The rod for this air cylinder only ever pulls: 3.4 kN when the load snags, 4.4 kN if full supply pressure gets in. It travels 700 mm, many times a day, through a 25 H7 bronze bush and a rubber seal with a wiper.

Use the shoulder that the piston bears on as datum. Behind it are the piston, 52 mm long with a 16.05 mm bore, a 3 mm washer and an M16 lock nut 19.6 mm high. An O-ring in the piston's end seals on the plain 16 mm shank, and its seat is 20.5 mm wide at the mouth.

With the rod fully drawn in, the cylinder's front face lies 764 mm ahead of the shoulder. Outside, the rod screws into a carriage, M20 x 1.5 and 22 mm thick, behind a 10 mm jam nut. A sheave turns just beyond the carriage, and the rod must not reach it. Quantity: 80 a year.

As the rod is never pushed, it can't buckle, and the bush's 25 mm sets its diameter. The M16 thread has a stress area of 157 mm2, so 4.4 kN gives 28 MPa. Bright C45 bar is enough.

The surface matters more than strength. The rod is ground to 24.94 mm and hard-chromed to 24.97, which runs freely in the bush and spares the seal.

The thick part is 765 mm long, so that it still reaches 1 mm past the cylinder's face when drawn in. Its front 3 mm taper to 23 mm, to lead it through the seals. The tail is 77 mm long: piston, washer and nut take 74.6. The shoulder is wide enough to bear outside the O-ring's seat.

At the front, a 2 mm relief lets the thread run out. The 33 mm nose passes the jam nut and ends 1 mm inside the carriage, clear of the sheave.

CAD program (build123d, mm):

```python
"""Piston rod. Its origin is the shoulder that the piston bears on."""

from collections import namedtuple
from build123d import *

Thread = namedtuple("Thread", "d pitch core")
M16 = Thread(16, 2, 14)
M20F = Thread(20, 1.5, 18.5)
ROD_D = 25
PISTON_L = 32
HUB_L = 20
ROD_GROUND = ROD_D - 0.06  # 24.97 (f7) once it is chromed, in a bush of 25 H7
ROD_L = 765
ROD_NOSE = 33
ROD_TAIL = PISTON_L + HUB_L + 25
ROD_RELIEF = 2


def half_section(*corners):
    """The outline of a round piece from corners (diameter, z) or (diameter, z, chamfer)."""
    plain, points = [Vector(c[0] / 2, c[1]) for c in corners], []
    for k, corner in enumerate(corners):
        sides = (plain[k - 1], plain[(k + 1) % len(plain)])
        points += [plain[k] + (side - plain[k]).normalized() * corner[2] for side in sides] if len(corner) > 2 else [plain[k]]
    with BuildSketch(Plane.XZ) as outline:
        with BuildLine():
            Polyline(*points, close=True)
        make_face()
    return outline.sketch


def band(inner, outer, z, wide):
    return half_section((inner, z), (outer, z), (outer, z + wide), (inner, z + wide))


with BuildPart() as rod:
    revolve(half_section((0, -ROD_TAIL), (M16.d, -ROD_TAIL, 1.5), (M16.d, 0), (ROD_GROUND, 0, 0.5), (ROD_GROUND, ROD_L - 3), (ROD_D - 2, ROD_L),
                         (M20F.d, ROD_L), (M20F.d, ROD_L + ROD_NOSE, 1.2), (0, ROD_L + ROD_NOSE)), Axis.Z)
    revolve(band(M20F.d - 2.3, ROD_D, ROD_L, ROD_RELIEF), Axis.Z, mode=Mode.SUBTRACT)

result = rod.part
```
